The floor of an electronics compartment is a flat plate, 408 mm long and 414 mm wide, that must be sealed to the frame below against damp and dust. From the plate's centre, two steel tubes run lengthwise at 195 mm each side; they are 40 mm wide with 4 mm corner radii. A similar tube crosses 187 mm ahead, and a flat steel lip, 1.5 mm thick and level with the tubes, lies from 187 to 207 mm behind and ends 0.5 mm short of each side tube. Six M5 screws hold the plate, at 195 mm each side and at 0 and 185 mm fore and aft. They go into rivet nuts whose heads, 10 mm across, keep the plate 1 mm above the steel. The plate comes off now and then for repairs. Yearly need: 40.

The rivet nuts set the gap at 1 mm, so a soft foam 1.5 mm thick is squeezed by a third and the screws still clamp metal on metal. A thicker foam would only push the thin gap apart between the screws.

The seal is one closed frame, 406 × 412 mm outside, so no joint can leak. Its side bands are 25 mm wide and lie on the flat of the tubes. The front and rear bands are 15 mm, which keeps them on the flat of the cross tube and on the 20 mm lip. Where these end at the side tubes, the tubes' rounded edges leave four grooves under the foam, about 4 mm wide. The front two are up to 4 mm deep; the rear two are open at the bottom, since the lip is thin and stops short of the tubes, and they run on behind the foam. Foam with 0.5 mm of squeeze can't fill them, and alone it would leak at its corners. So polyurethane seam sealant fills the grooves once the frame is painted, and is struck off flush with the tubes: the front two across the cross tube's whole flat, the rear two along the lip's whole 20 mm. At the lip's underside the gap is only 1.4 mm wide, so the paste stays in it. Weld would easily burn through the thin lip; where the cross tube's own weld stands proud, it is ground flat before painting. The gasket is stuck on when the sealant has set.

Six 11 mm holes clear the 10 mm nut heads and leave at least 5 mm of foam outside each. The inside corners have a 20 mm radius, which adds foam round the corner screws. Forty a year don't pay for a cutting die, so it is laser-cut from self-adhesive sheet. It stays on the frame when the plate comes off.

The part in build123d (millimetres):

```python
"""Plate gasket. Drawn free; the plate squeezes it by a third, down to the rivet nuts' heads.

The front is -x, the plate's centre lies at x = -425, and z = 0 is the gasket's underside, on the tubes.
Seam sealant fills the four grooves at the frame's corners flush before the gasket is stuck on.
"""

from build123d import *

STEP_Z = 143
SHEET_T = 2
TUBE = 40
FRAME_LOW = STEP_Z + SHEET_T
FRAME_TOP = FRAME_LOW + TUBE
RAIL_Y = 195
RIVET_HEAD = 1
TRAY_Z = FRAME_TOP + RIVET_HEAD
SHELF_X, SHELF_L, SHELF_W, SHELF_T, SHELF_PITCH, SHELF_GASKET_T = -425, 408, 414, 5, 185, 1.5
SHELF_Z = TRAY_Z + SHELF_T
SIDES = (-1, 1)
HIGH = (Align.CENTER, Align.CENTER, Align.MAX)


def holes(places, diameter, depth):
    with Locations(*places):
        Cylinder(diameter / 2, depth, align=HIGH, mode=Mode.SUBTRACT)


SHELF_SCREWS = [Pos(SHELF_X + k * SHELF_PITCH, s * RAIL_Y, SHELF_Z) for k in (-1, 0, 1) for s in SIDES]

with BuildPart() as gasket:
    with BuildSketch():
        with Locations((SHELF_X, 0)):
            RectangleRounded(SHELF_L - 2, SHELF_W - 2, 7)
            RectangleRounded(SHELF_L - 32, SHELF_W - 52, 20, mode=Mode.SUBTRACT)
    extrude(amount=SHELF_GASKET_T)
    holes(SHELF_SCREWS, 11, SHELF_Z)

result = gasket.part
```
